We need the left side cover of an exoskeleton's waist pod. Heights are from the hip axis, x from the machine's middle, y backward. The outer skin carries on that of the middle cover; its surface data come with this note.

The middle cover ends at x = 160. Tongues on it reach to x = 186 behind your part, 3.3 mm under the skin, at heights 138 to 186 and 270 to 332, and on top. They take 2.9 mm tapping screws at x = 172, heights 160, 177 and 304, and on top at x = 170, y = -205.

Inside swings a motor can of 86 mm diameter. At its outermost, 22 degrees, its pivot is at x = 208, height 275, y = -245. It points outward and 37 degrees down, and ends 62 mm past the pivot; its screw, with a 28 mm washer on the end, sticks out to 160 mm past the pivot. The leg's arm swings behind y = -285, below height 200 too.

It carries no load but knocks, and comes off for service. Five a year, and five mirrored.

Ten thin, blended shells a year, half of them mirrored, don't pay for a mould. PA12 printed from powder does it, with a 3 mm wall.

The edge stands at x = 160.3, which leaves a 0.3 mm seam to the middle cover. Anything deeper than 3.1 mm is cleared where the tongues lie, so the skins meet flush. Four holes of 3.3 mm take the screws; the two lower ones in front are spot-faced through the raised panel for the heads, and the other heads lie on the skin.

The moving can decides the inside. A bore of 89 mm is cut along its path at 12, 15, 18 and 22 degrees, so more than 1 mm stays free all round even with its buffer squeezed. Below height 200 all that is left of the cover lies ahead of y = -290, which lets the arm pass. The underside and the outer side are left open, too.

A level strut crosses the front opening, set back 6 mm under the skin. An upright one props it from below and ends in it, below height 267. Carried on to the top of the opening, the upright one wouldn't hold: at about height 275 the can's bore would leave only a sliver of it, less than 1 mm thick, which the first knock would snap. The bore also thins the level one's upper edge toward its outer end, which is where the upright one props it.

The model, in CadQuery:

```python
"""Pod wing."""

import math
import cadquery as cq

SWING_X, SWING_Z = 120, 188  # side-swing axis, over the hip axis
SWING_RANGE = (-7, 18)
SWING_CAN_D = 86
SWING_LID_TOP = 62
SWING_Y, TRUNNION, SWING_SLOPE, SWING_REACH = -245, (234, 236), 45, 110
CRANK_PIN = (TRUNNION[0] - SWING_REACH * math.cos(math.radians(SWING_SLOPE)), TRUNNION[1] + SWING_REACH * math.sin(math.radians(SWING_SLOPE)))
WALL, SEAM, POD_BLEND, POD_BACK, WING_BACK, POD_LOW, POD_SPLIT = 3, 0.3, 26, -165, -128, 116, 160  # the pod is parted into front, bridge and wings
OPENING_Y = -222  # how far back the openings are cut
POD_FACETS = [  # degrees round from the front, degrees up, and a point of the facet
    (0, -62, (0, -348, 130)), (0, -12, (0, -367, 195)), (0, 5, (0, -369, 212)), (0, 25, (0, -363, 257)), (0, 43, (0, -351, 279)), (0, 58, (0, -270, 358)), (0, 90, (0, -200, 403)),
    (20, -60, (185, -310, 120)), (18, -16, (90, -356, 152)), (17, 8, (85, -368, 217)), (24, 33, (100, -353, 274)), (52, 70, (70, -205, 400)),
    (30, 8, (200, -337, 215)), (50, 38, (222, -274, 331)), (62, 5, (280, -282, 255)), (92, 44, (232, -230, 340)), (93, 0, (292, -220, 262)), (150, 55, (230, -170, 332))]
SMILE = [(88, 278), (190, 346), (126, 335), (64, 305)]  # right half of the opening, seen from the front
EYE = [(150, 257), (184, 204), (222, 240), (252, 280), (220, 323)]
EYE_STRUTS = [[(150, 262), (250, 258), (250, 266), (150, 270)], [(226, 240), (234, 240), (232, 264), (224, 264)]]  # set back in each eye; the upright one ends in the level one, as the swinging can needs the room above
BORDER_DEPTH, EYE_BORDER = 1.2, 9  # a sunk border runs round each opening
SMILE_BORDER = [(92, 266), (212, 350), (126, 335), (64, 305)]
CHEEK, CHEEK_RISE = [(112, POD_LOW), (300, POD_LOW), (300, 250), (246, 250), (180, 200)], 1.2  # a panel laps over the shell under each eye
UNDER_WING = [(165, 40), (360, 40), (360, 290), (294, 262), (270, 228), (203, 180), (200, 118, 32), (165, 112, 1)]
SIDE_OPENING = [(-286, 150), (-60, 150), (-60, 298), (-140, 304, 60), (-215, 312, 70), (-252, 299, 25), (-286, 252, 40)]  # in y and z
WING_LAPS = [[(146, 138), (186, 138), (186, 186), (146, 186)], [(146, 270), (186, 302), (186, 332), (146, 304)]]  # joints that part the pod for the printer
WING_SCREWS = [(172, 160), (172, 177), (172, 304)]
TOP_SCREW = (170, -205)
OUT = cq.Vector(1, 0, 0)


def polar(r, degrees):
    return r * math.cos(math.radians(degrees)), r * math.sin(math.radians(degrees))


def spot(point, way):
    """A plane whose normal points along way."""
    return cq.Plane(origin=point, xDir=OUT - way * way.x, normal=way)


def block(x0, x1, y0, y1, z0, z1):
    return cq.Workplane("XY").box(x1 - x0, y1 - y0, z1 - z0, centered=False).translate((x0, y0, z0))


def prism(corners, low, high, radius=0, by=0, plane="XY"):
    """A prism through corners (x, y) or (x, y, radius), larger all round."""
    ends = []
    for before, corner, after in zip([corners[-1], *corners], corners, [*corners[1:], corners[0]]):
        here, r = cq.Vector(*corner[:2]), corner[2] if len(corner) > 2 else radius
        a, b = (cq.Vector(*before[:2]) - here).normalized(), (cq.Vector(*after[:2]) - here).normalized()
        half = a.getAngle(b) / 2
        ends.append((here + a * (r / math.tan(half)), here + (a + b).normalized() * (r / math.sin(half) - r), here + b * (r / math.tan(half))))
    first = ends[0][0]
    path = cq.Workplane(plane).workplane(offset=low).moveTo(first.x, first.y)
    last = first
    for start, middle, end in ends:
        if (start - last).Length > 1e-6:
            path = path.lineTo(start.x, start.y)
        if (end - start).Length > 1e-6:
            path = path.threePointArc((middle.x, middle.y), (end.x, end.y))
        last = end
    path = path.close()
    if by:
        path = path.offset2D(by)
    return path.extrude(high - low)


def frontal(corners, back, radius=0, by=0):
    """A prism seen from the front, in x and z, that reaches back to y."""
    return prism(corners, -back, 420, radius, by, "XZ")


def drilled(body, d, depth, places):
    tools = [cq.Workplane(place).circle(d / 2).extrude(-depth).val() for place in places]
    return body.cut(cq.Workplane("XY").newObject(tools))


def pod_facets():
    for around, up, (x, y, z) in POD_FACETS:
        level, rise = polar(1, up)
        ahead, aside = polar(level, around)
        for hand in (1, -1) if around else (1,):
            yield cq.Vector(hand * x, y, z), cq.Vector(hand * aside, -ahead, rise)


def make_pod_core():
    """The pod with sharp creases, POD_BLEND under its skin."""
    core = block(-400, 400, -420, WING_BACK + 10, POD_LOW - 8, 450)
    for point, normal in pod_facets():
        core = core.cut(cq.Workplane(spot(point - normal * POD_BLEND, normal)).rect(3000, 3000).extrude(1500))
    return core.solids().val()


pod_core = make_pod_core()


def pod_body(depth):
    """The pod as a solid with blended creases, so far under its skin."""
    skins = pod_core.shell([], POD_BLEND - depth).Shells()
    return cq.Solid.makeSolid(max(skins, key=lambda skin: skin.BoundingBox().DiagonalLength))


def on_pod(x, z, depth=0):
    """The place on the pod's skin that is seen at x and z from the front."""
    y, normal = max((p.y - (n.x * (x - p.x) + n.z * (z - p.z)) / n.y, n.toTuple()) for p, n in pod_facets() if n.y < -0.01)
    way = cq.Vector(*normal)
    return spot(cq.Vector(x, y, z) - way * depth, way)


def over_pod(x, y):
    """The place on the pod's skin that is seen at x and y from above."""
    z, normal = min((p.z - (n.x * (x - p.x) + n.y * (y - p.y)) / n.z, n.toTuple()) for p, n in pod_facets() if n.z > 0.01)
    return spot(cq.Vector(x, y, z), cq.Vector(*normal))


def pod_layer(outer, inner, body):
    """What lies between two depths under the skin, inside a body."""
    return body.intersect(pod_body(outer)).cut(pod_body(inner))


def pod_openings(back, by=0):
    return frontal(SMILE, back, 2, by).union(frontal(EYE, back, 7, by))


def pod_shell():
    """The right half of the shell, with its cheek, and a sunk border and a returned rim round each opening."""
    rims = pod_layer(2, 11, pod_openings(OPENING_Y + WALL, WALL))
    cheek = pod_layer(-CHEEK_RISE, 1, frontal(CHEEK, OPENING_Y - 40))
    borders = pod_layer(-WALL, BORDER_DEPTH, frontal(SMILE_BORDER, OPENING_Y, 2).union(frontal(EYE, OPENING_Y, 7, EYE_BORDER)))
    chest = prism([(0, POD_BACK), (190, POD_BACK, 20), (222, WING_BACK + 4), (222, 0), (0, 0)], 0, 450, 1)
    return (
        pod_layer(0, WALL, block(0, 350, -420, WING_BACK, POD_LOW, 420))
        .union(rims)
        .union(cheek)
        .cut(borders)
        .cut(chest)  # room for the chest
    )


def swing_place(swung, height):
    """A place on the side-swing actuator's axis, with the leg swung out so far."""
    c, s = polar(1, swung)
    x, z = TRUNNION[0] - SWING_X, TRUNNION[1] - SWING_Z
    trunnion = cq.Vector(SWING_X + x * c - z * s, SWING_Y, SWING_Z + x * s + z * c)
    along = (trunnion - cq.Vector(CRANK_PIN[0], SWING_Y, CRANK_PIN[1])).normalized()
    return cq.Plane(origin=trunnion + along * height, xDir=(-along.z, 0, along.x), normal=along)


def make_pod_wing():
    struts = frontal(EYE_STRUTS[0], OPENING_Y + 2).union(frontal(EYE_STRUTS[1], OPENING_Y + 2))
    struts = struts.intersect(frontal(EYE, OPENING_Y + 2, 7, 2)).intersect(block(POD_SPLIT + 1, 350, -420, 0, 0, 450))
    laps = frontal(WING_LAPS[0], POD_BACK, 1, 1).union(frontal(WING_LAPS[1], POD_BACK, 1, 1))
    wing = (
        pod_shell()
        .intersect(block(POD_SPLIT + SEAM, 350, -420, 0, 0, 450))
        .cut(pod_layer(WALL + SEAM / 3, 13, laps))
        .cut(pod_openings(OPENING_Y))
        .union(pod_layer(6, 10, struts))
        .cut(prism(UNDER_WING, 100, 420, 12, plane="XZ"))
        .cut(prism(SIDE_OPENING, 225, 400, 10, plane="YZ"))
        .cut(block(POD_SPLIT, 350, -262, 0, 0, 200))  # room for the swing block
    )
    wing = drilled(wing, SWING_CAN_D + 3, SWING_LID_TOP - 10, [swing_place(SWING_RANGE[1] + more, SWING_LID_TOP + 2) for more in (4, 0, -3, -6)])  # room for the actuator on its squeezed buffer
    wing = drilled(wing, 3.3, 6, [*(on_pod(x, z) for x, z in WING_SCREWS), over_pod(*TOP_SCREW)])
    return drilled(wing, 6.4, 2, [on_pod(x, z, -2) for x, z in WING_SCREWS])


result = make_pod_wing()
```
